A belt roller sits on an M4 bolt that slides along a 4.5 mm slot in a printed plastic wall. We need one spacer between that wall and the roller's bearing.

Taking the wall as zero, the bearing's inner ring starts at 5.5 mm. The ring is 4 mm in the bore and 6.9 mm outside. The roller itself turns round the spacer: its end face is 3 mm from the wall, with an 11.2 mm hole in it. The bolt is tightened to 0.3 N m, so it clamps with about 0.3 / (0.2 × 0.004) = 375 N, and that grip must last for years.

All 375 N passes through this piece, and its nose may touch only the bearing's inner ring. That limits the nose to 6.8 mm outside with a 4.3 mm bore: 21.8 mm² of metal, or 17 MPa. A plastic would creep under that and the bolt would go slack, so the sleeve is turned from aluminium bar.

At the wall the need is the opposite, to spread the load. A foot 12 mm across bridges the slot and bears on about 60 mm², which keeps the printed wall near 6 MPa. The foot is 1.5 mm thick and so stays 1.5 mm clear of the turning roller. The length is 5.5 mm, set by the bearing. Foot, nose and bore come from one chucking, so they run true to each other.

The part in FreeCAD (millimetres):

```python
"""Short sleeve."""

import FreeCAD as App
import Part
from FreeCAD import Vector

SECOND_W = 9
SECOND_TRACK_W = SECOND_W + 1
B624 = (4, 13, 5)
SECOND_TRACK = -23
CAVITY_Z = -26
SLEEVE_FOOT, SLEEVE_NOSE, SLEEVE_BORE = (12, 1.5), 6.8, 4.3           # the foot's diameter and thickness; the nose's diameter; the bore


def peg(d, z0, z1):
    return Part.makeCylinder(d / 2, z1 - z0, Vector(0, 0, z0))


IDLER_Z = SECOND_TRACK + (SECOND_TRACK_W - B624[2]) / 2      # the bearing's face toward the wall, which lies at CAVITY_Z
length = IDLER_Z - CAVITY_Z

sleeve = peg(SLEEVE_FOOT[0], 0, SLEEVE_FOOT[1])
sleeve = sleeve.fuse(peg(SLEEVE_NOSE, 0, length))
sleeve = sleeve.cut(peg(SLEEVE_BORE, 0, length)).removeSplitter()

result = sleeve
Part.show(result)
```
